Some soft panels of a children's building set overlap where a nut is hard to hold. They need a fastener that goes in from one side.

- It joins two panels, each 3.5 mm thick, through 8.5 mm holes in line.
- A child's thumb pushes it home: aim for 10 N or less.
- Bent straps pry at it with up to 20 N, partly sideways, and it must not creep out.
- It comes out again by hand, without a tool, and survives 100 builds.
- The visible end covers the hole and has no sharp edge.
- 500,000 a year, five in each robot.

Easy in and hard out means a gentle nose and a square ledge. Two legs, 5 mm wide, hang from a 13 mm head. They are flat inside and round outside, so they are 1.4 mm thick in the middle and 0.55 mm at the edges. Each has a barb that reaches 0.6 mm past the hole's edge. The ledge is square, because a sloping one would let a prying strap cam the legs inward. It lies 7.2 mm under the head, 0.2 mm past the two panels, so that it snaps out fully.

Going in, each leg bends 0.72 mm at about 7.45 mm from the head, as the barb's corners overlap the round hole more than its middle does. The leg's outer face lies 0.81 mm from its neutral axis, so the strain is 3 × 0.81 × 0.72/7.45² = 3.2%, which PP bears again and again. The force is about 5 N sideways on each leg, or some 7 N of push on the sloping nose. The gap between the legs is 5.4 mm, enough to pinch them free.

Two jaws form legs and gap, and the cavity forms the head with its 4 mm bore.

The model, in OpenSCAD:

```openscad
// Rivet.

$fn = 96;
eps = 0.01;

HOLE_D = 8.5;
THREAD_D = 8;
HEAD_D = 14.5;
CORE_D = 4;
RIVET_HEAD_D = 13;
RIVET_HEAD_H = 4;
// two flat legs, which a thumb pushes home and two fingers pinch to free
RIVET_BARB = 0.6;
RIVET_NOSE = 4;
RIVET_LEG_W = 5;
RIVET_LEG_T = 1.4;
// the barbs catch on square ledges, so that a bent strap cannot pry the rivet out
RIVET_ROOM = 0.2;
RIVET_LAND = 0.5;
SOFT_T = 3.5;

grip = 2 * SOFT_T;
hole = HOLE_D / 2;
shank = THREAD_D / 2 + 0.1;
barb = hole + RIVET_BARB;
ledge = grip + RIVET_ROOM;
leg_l = grip + RIVET_NOSE;
slot_w = 2 * (shank - RIVET_LEG_T);
slot_r = 0.6;
head_r = 1;      // rounding of the head's top rim
head_draft = 0.1;

module barbed_shank() {
    rotate_extrude()
        polygon([
            [0, eps], [shank, eps], [shank, -ledge], [barb, -ledge],
            [barb, -ledge - RIVET_LAND], [shank - 0.2, -leg_l], [0, -leg_l]
        ]);
}

// The slot between the legs, with rounded corners at their roots
module slot() {
    rotate([90, 0, 0])
        linear_extrude(2 * hole, center = true) {
            offset(r = slot_r) offset(delta = -slot_r)
                translate([-slot_w / 2, -2 * leg_l])
                    square([slot_w, 2 * leg_l]);
            // opens the slot into the bore of the head
            translate([-slot_w / 2 + slot_r, -1])
                square([slot_w - 2 * slot_r, 1 + 2 * eps]);
        }
}

module legs() {
    difference() {
        intersection() {
            barbed_shank();
            cube([HEAD_D, RIVET_LEG_W, 3 * leg_l], center = true);
        }
        slot();
    }
}

module head() {
    slope = head_draft / RIVET_HEAD_H;
    rim_y = RIVET_HEAD_H - head_r;
    rim_x = RIVET_HEAD_D / 2 - slope * rim_y - head_r * norm([1, slope]);
    rotate_extrude()
        hull() {
            polygon([
                [CORE_D / 2 - 0.1, 0], [RIVET_HEAD_D / 2, 0], [CORE_D / 2, RIVET_HEAD_H]
            ]);
            translate([rim_x, rim_y]) circle(head_r);
        }
}

union() {
    legs();
    head();
}
```
